This plate sits between gear and motor in a robot joint. It carries the motor shaft's front bearing, centres the motor on the gear and keeps grease out of the motor.

z = 0 is the gear's back face, positive toward the motor.

- Gear: 110 mm outside; centring recess 90 H7, 1.7 mm deep; inside it an open cup 61.4 mm across.
- Motor casing: face at z = 4, bore 85.05 mm. The stator starts at z = 11; its windings reach 80.6 mm across.
- Through screws: twelve M4 on a 102 mm circle from 15°, four M2.5 on 101 mm from 0°.
- Bearing 35 × 44 × 5, from z = -1 to 4. A retaining ring over it takes four M2 × 6 screws on a 48.4 mm circle from 45°.
- Shaft seal 35 × 44 × 4 on the gear's side. A snap ring, 38.6 mm across, turns between seal and bearing.

Shaft thrust is 160 N either way. We need 1,800 a year.

Everything here depends on one common axis, so the plate is turned from 6061-T6 and then drilled.

The flange is 109.6 mm across and 4 mm thick, clamped between gear and casing. A spigot of 89.98 mm, 1.2 mm long, centres it in the gear. On the other side a thin collar of 85.07 mm presses lightly into the casing. It passes outside the windings and stops 0.5 mm short of the stator.

The bearing slides into a 44.01 mm seat against a shoulder 2.5 mm wide, which takes thrust toward the gear; the retaining ring takes it the other way. The shoulder's 41.6 mm bore clears the snap ring. The seal has its own 4 mm seat beyond, in a 52.4 mm hub that stands in the gear's cup with 4.5 mm to spare all round.

Grease could still creep under the flange. A face groove 0.8 mm deep takes a 1 mm O-ring, squeezed by 20%. It lies outside the spigot and inside the screw holes.

The part in build123d (millimetres):

```python
"""Large bearing plate. The gear's back face, z = 0 in the brief, lies at z = 37 here; z points toward the motor in both."""

from build123d import *

LEAD = 0.5  # lead-in chamfer of bores and spigots
BOND = 0.025  # glue line under stator and rotor
JOURNAL = 0.005  # on the radius of a bearing's seat: tight (k5, N6), or sliding (g5, H6) under the tail bearing and round the front one
PILOT = 0.01  # on the radius of the bearing plate's two spigots: play in the gear's boss, and a light press (H7/n6) in the motor casing
RELIEF = 0.5  # between faces that must not touch
CLEAR = {2: 2.4, 2.5: 2.9, 3: 3.4, 4: 4.5, 8: 8.5}  # clearance holes
PITCH = {2: 0.4, 2.5: 0.45, 3: 0.5, 4: 0.7, 6: 1}
GEAR_ANGLES, OUTPUT_ANGLES = ([(n + 0.5) * 360 / count for n in range(count)] for count in (12, 16))  # the gear's two screw circles
MODULE_ANGLES = (0, 90, 180, 270)  # screws that tie motor and gear together until the gear's screws are in
RETAINER_SCREW = (2, 6)
RETAINER_DEEP = 5
RETAINER_ANGLES = (45, 135, 225, 315)
STANDOFF = 6
SEAL_W, LIP, WASHER = 4, 1.5, 1  # width of the lip seals, of bearing shoulders, of the fitted wave washer
THIN_W = 4  # width of the rear and tail bearings
GROOVE_W = 1.5
GROOVE_DEEP = 0.8
SPIGOT_L = 1.2  # of the bearing plate, in the flexspline's boss
READER_T = 1.5
SENSOR_H = 2
AIR_GAP = 0.5


class Joint:
    """Each pair gives the large joint's size, then the small one's. z runs from the housing's mouth to the cap, x through the port."""

    def __init__(s, k):
        s.name = ("Large", "Small")[k]
        # Housing and cap
        s.barrel_r = (63, 47)[k]
        s.port_r = (61, 45)[k]
        s.cross = (64, 48)[k]  # mouth to the port's axis
        s.reach = (76, 57)[k]  # barrel's axis to the port's face
        s.rim = ((79, 93, 129), (58, 72, 103))[k]  # the rim's arc: opposite the port, at the axis, over the port
        s.top = (133, 112)[k]  # middle of the cap's crown
        s.ring_in, s.ring_out = ((48, 57), (32.5, 41))[k]
        s.wall = 3.5
        s.back_r = s.barrel_r - s.wall
        s.front_r = (57.5, 42.3)[k]  # room round the gear
        # Socket and spigot, by which every link is fixed to the next
        s.band_w, s.band_t = ((12, 1.5), (9, 1.2))[k]
        s.band_r = s.port_r - s.band_t
        s.band_stretch = (0.9, 0.7)[k]  # a seam band's bore is moulded this much under its seat's radius, so that it stays tight when hot
        s.socket_r = (55, 40)[k]  # H7
        s.spigot_in = (49, 35)[k]
        s.screw, s.screws = ((4, 12), (3, 8))[k]  # thread of the main screws, and count of the radial ones
        s.link_screw = (10, 8)[k]  # length of the radial screws and the pin
        s.slot_deep = s.band_w / 2 + s.screw / 2 + 0.5
        s.angles = [(n + 0.5) * 360 / s.screws for n in range(s.screws)]
        # Strain wave gear of hat type with its crossed roller bearing
        s.gear = (25, 17)[k]  # frame size
        s.gear_r, s.gear_bolt_r = ((55, 51), (40, 37))[k]
        s.spline_r, s.spline_bolt_r = ((42.5, 38.5), (30, 27))[k]
        s.teeth_r, s.race_r, s.roller = ((31.6, 43.5, 2.8), (21.8, 31.1, 2.2))[k]
        s.boss_r = s.race_r + 1.5  # bore of the flexspline's boss, H7
        s.plate_ring_r = (46, 33.5)[k]  # O-ring under that boss, inside its screws
        s.cam_r = (22.5, 15)[k]
        s.cam_seal = ((20, 23.5), (14, 17.5))[k]  # the cam's hub, and the seat of its seal in the output flange
        s.spline_z, s.bearing_z, s.brim_z = ((4, 14, 34), (3, 12, 28))[k]
        s.plate_z, s.casing_z, s.seat_z = ((37, 41, 45), (30.5, 34, 37))[k]
        s.post_z = (55, 45)[k]  # back of the housing's seat ring
        s.gear_screw, s.output_screw = ((40, 25), (30, 20))[k]  # lengths
        s.module_screw, s.module_screw_l, s.module_bolt_r = ((2.5, 16, 50.5), (2, 14, 36.8))[k]
        s.cam_screw, s.cam_screw_l, s.cam_screws, s.cam_bolt_r = ((3, 10, 6, 14.3), (2, 8, 4, 10.5))[k]
        s.nose_z = s.bearing_z - 2
        s.cam_z = s.nose_z - (3.5, 3)[k]  # under the heads of the cam's screws
        # Output flange and cable tube
        s.web_z, s.collar_z, s.seal_z = -2, 1.5, 2
        s.seal_r = (59, 43.5)[k]
        s.seam_r = s.seal_r - 0.8  # the shoulder that seats on a socket's face
        s.o_ring_r = (34.5, 23.5)[k]
        s.pocket_r, s.pocket_z = (13.5, 11)[k], s.spline_z + RELIEF - SEAL_W  # inner wall and floor of the pocket for the cam's seal
        s.tube_r, s.tube_in, s.tail_r = ((10.5, 8.5, 10), (8, 6.25, 7.5))[k]
        # Frameless motor, shaft and casing
        s.stator_r, s.stack, s.overhang, s.bare = ((42.5, 20, 5.5, 2.2), (30, 10, 4.5, 1.8))[k]
        s.air_r, s.rotor_r = ((31.5, 25.5), (21.5, 16.5))[k]
        s.wire = (2, 1.6)[k]
        s.casing_r = (46, 33)[k]
        s.ring_r = s.casing_r + 0.5  # bore of the housing's seat ring
        s.stack_z = s.casing_z + 1.5 + s.overhang
        s.stack_end = s.stack_z + s.stack
        s.winding_r = s.stator_r - s.bare
        s.wall_z = s.stack_end + s.overhang + 1
        s.brake_z = s.wall_z + THIN_W + WASHER + LIP
        s.notch_x = s.winding_r - 1
        s.front_bearing = ((17.5, 22, 5), (12.5, 16, 4))[k]  # 6707, 6705: inner radius, outer radius, width
        s.rear_bearing = ((15, 18.5, THIN_W), (12.5, 16, THIN_W))[k]  # 6706, 6705
        s.tail_bearing = (s.tail_r, (13.5, 10.5)[k], THIN_W)  # 6704, 6702
        s.front_z = s.casing_z - s.front_bearing[2]
        s.snap_r, s.snap_w, s.snap_t = ((17, 2.3, 1.5), (12.15, 1.75, 1.2))[k]  # snap ring SW 35, SW 25: its groove, width and thickness
        s.retainer_bolt_r = s.front_bearing[1] + 2.2
        s.hub_z = s.front_z - 2.5 - SEAL_W
        s.shaft_in, s.nose_in = (11.25, 8.5)[k], s.tube_r + 0.2
        s.disc_r, s.flat, s.track_seat = ((14.5, 13.5, 13), (12, 11, 10.5))[k]  # seats of brake disc and encoder ring
        s.relief = ((5, 12, 21.8), None)[k]  # lightening holes in the rotor's hub: size, count, radius
        # Brake, encoders and drive board
        s.brake_r, s.brake_l, s.brake_bolt_r, s.brake_screw = ((39, 17, 35, 35), (29, 13, 25.3, 30))[k]
        s.lining_r, s.brake_in = ((31, 19), (21.5, 15))[k]
        s.carrier_z = s.brake_z + s.brake_l
        s.track_z = s.carrier_z + 6  # the plane of both encoder tracks
        s.floor_z = s.track_z + AIR_GAP + SENSOR_H + READER_T
        s.back_z = s.floor_z + THIN_W + LIP
        s.carrier_in = s.brake_bolt_r - 4
        s.track_r, s.reader_bolt_r = ((23, 27), (19, 18.3))[k]
        s.set_angles = ((180, 270), (90, 180))[k]  # of the output ring's set screws
        s.board_z = s.back_z + STANDOFF
        s.board_r, s.plug_r = ((52, 46), (40, 35.3))[k]
        s.port_angle, s.port_control_angle = ((46, 31), (41, 22))[k]  # of the harness's two sockets under the board
        s.post_tie_z = (86, 66)[k]
        s.post_r, s.post = ((52.5, 60), (37, 50))[k]  # the cap's posts
        s.rated, s.peak = ((140, 200), (24, 54))[k]  # N m at the output, with 69% through gear and seals


LARGE = Joint(0)
UP = (Align.CENTER, Align.CENTER, Align.MIN)


def outline(corners):
    """The corners (r, z) of a half section; a third number chamfers that corner."""
    points = []
    for k, corner in enumerate(corners):
        here = Vector(corner[:2])
        if len(corner) == 2:
            points.append(corner)
            continue
        for other in (corners[k - 1], corners[(k + 1) % len(corners)]):
            cut = here + (Vector(other[:2]) - here).normalized() * corner[2]
            points.append((cut.X, cut.Y))
    return points


def section(corners):
    with BuildSketch(Plane.XZ) as half:
        with BuildLine():
            Polyline(outline(corners), close=True)
        make_face()
    return half.sketch


def turned(corners):
    with BuildPart() as solid:
        revolve(section(corners), Axis.Z)
    return solid.part


def circle(radius, angles, z=0):
    """Places on a bolt circle."""
    return [Rot(0, 0, angle) * Pos(radius, 0, z) for angle in angles]


def drill_depth(d, deep):
    """The full diameter of the tap drill runs three pitches past a blind thread."""
    return deep + 3 * PITCH[d]


def tapped(d, deep):
    """A blind thread that goes down from z = 0, with its tap drill's point."""
    core, end = (d - PITCH[d]) / 2, drill_depth(d, deep)
    return turned([(0, 0), (d / 2, 0), (d / 2, -deep), (core, -deep), (core, -end), (0, -end - 0.36 * core)])


def o_ring_groove(radius):
    with BuildSketch() as groove:
        Circle(radius + GROOVE_W / 2)
        Circle(radius - GROOVE_W / 2, mode=Mode.SUBTRACT)
    return groove.sketch


def plate_section(s):
    """Carries the front bearing and the shaft seal. Its spigot centres it in the gear; its collar centres the casing, and stops short of the stator."""
    bore, hub, spigot, collar = s.front_bearing[1], s.retainer_bolt_r + RETAINER_SCREW[0], s.boss_r - PILOT, s.stator_r + BOND + PILOT
    seat, shoulder, face, end = bore + JOURNAL, bore - 1.2, s.plate_z - SPIGOT_L, s.stack_z - RELIEF
    return [(bore, s.hub_z, LEAD), (hub, s.hub_z, LEAD), (hub, face), (spigot, face, 0.3), (spigot, s.plate_z), (s.gear_r - 0.2, s.plate_z), (s.gear_r - 0.2, s.casing_z),
            (collar, s.casing_z), (collar, end, 0.3), (s.winding_r + 0.8, end), (s.winding_r + 0.8, s.casing_z), (seat, s.casing_z, 0.3), (seat, s.front_z),
            (shoulder, s.front_z), (shoulder, s.hub_z + SEAL_W), (bore, s.hub_z + SEAL_W)]


s = LARGE

with BuildPart() as part:
    revolve(section(plate_section(s)), Axis.Z)
    with Locations(circle(s.gear_bolt_r, GEAR_ANGLES, s.plate_z)):
        Cylinder(CLEAR[s.screw] / 2, s.casing_z - s.plate_z, align=UP, mode=Mode.SUBTRACT)
    with Locations(circle(s.module_bolt_r, MODULE_ANGLES, s.plate_z)):
        Cylinder(CLEAR[s.module_screw] / 2, s.casing_z - s.plate_z, align=UP, mode=Mode.SUBTRACT)
    with Locations(circle(s.retainer_bolt_r, RETAINER_ANGLES, s.casing_z)):
        add(tapped(RETAINER_SCREW[0], RETAINER_DEEP), mode=Mode.SUBTRACT)
    extrude(Pos(0, 0, s.plate_z) * o_ring_groove(s.plate_ring_r), amount=GROOVE_DEEP, mode=Mode.SUBTRACT)

result = part.part
```
